A reception robot's head is clamped to its torso by screws from below. The torso's top is only 3 mm of plastic, so something under it must spread their load. The same piece carries the chest's sonar.

Datum: the neck's axis, on the underside of the torso's top; y to the rear.

1. Four M4 screws with heads 7 across come up at x ±30, y ±24.
2. Someone who holds the robot level by its head bends the neck by 2 N m.
3. The cable harness passes on the axis. Its largest plug is 20 x 10, and no lead may rub on an edge. The torso's own hole is 54.6 across.
4. The sonar's holder is screwed on from below at x ±22, y -46, with M3 screws, and lies flat. Above these points, the torso has round holes 7.5 across.
5. One in each robot, 1,000 a year.

The 2 N m becomes 2 / 0.048 = 42 N on one pair of screws, 21 N each. That is little for metal, but under a 7 mm head, plastic creeps and the clamp goes slack. One stiff sheet under all four heads shares the load over the torso's top.

I cut it by laser from 1.9 mm aluminium 5052. It is flat, with no bends.

The outline is 84 x 92 with R4 corners. It sits 8 mm forward of the axis, because the sonar's holes at y -46 need material ahead of them: 8 mm from centre to edge. These two holes are 4.2 across and take press-in M3 nuts, whose collars disappear in the torso's holes. The sonar can then be screwed on with one hand from below.

The middle hole is 40 across. A rubber grommet in it covers the cut edge and leaves 32, and the 20 x 10 plug, 22.4 over its corners, goes through.

The model, in OpenSCAD:

```openscad
// Backing plate.

$fn = 96;

M4_HOLE = 4.5;
CLINCH_HOLE = 4.2;
PLATE_T = 1.9;
NECK_SCREWS = [60, 48];
CABLE_BORE = 40;
BACKING_PLATE = [84, 92];
BACKING_Y = -8;
BACKING_R = 4;
BRACKET_SCREWS = [[-22, -46], [22, -46]];

function corners(size, about = [0, 0]) =
    [for (i = [-1, 1], j = [-1, 1]) about + [i * size[0] / 2, j * size[1] / 2]];

module holes(places, d) {
    for (p = places)
        translate(p) circle(d = d);
}

module backing_plate_flat() {
    difference() {
        translate([0, BACKING_Y])
            offset(r = BACKING_R) offset(delta = -BACKING_R)
                square(BACKING_PLATE, center = true);
        circle(d = CABLE_BORE);
        holes(corners(NECK_SCREWS), M4_HOLE);
        holes(BRACKET_SCREWS, CLINCH_HOLE);
    }
}

translate([0, 0, -PLATE_T])
    linear_extrude(height = PLATE_T)
        backing_plate_flat();
```
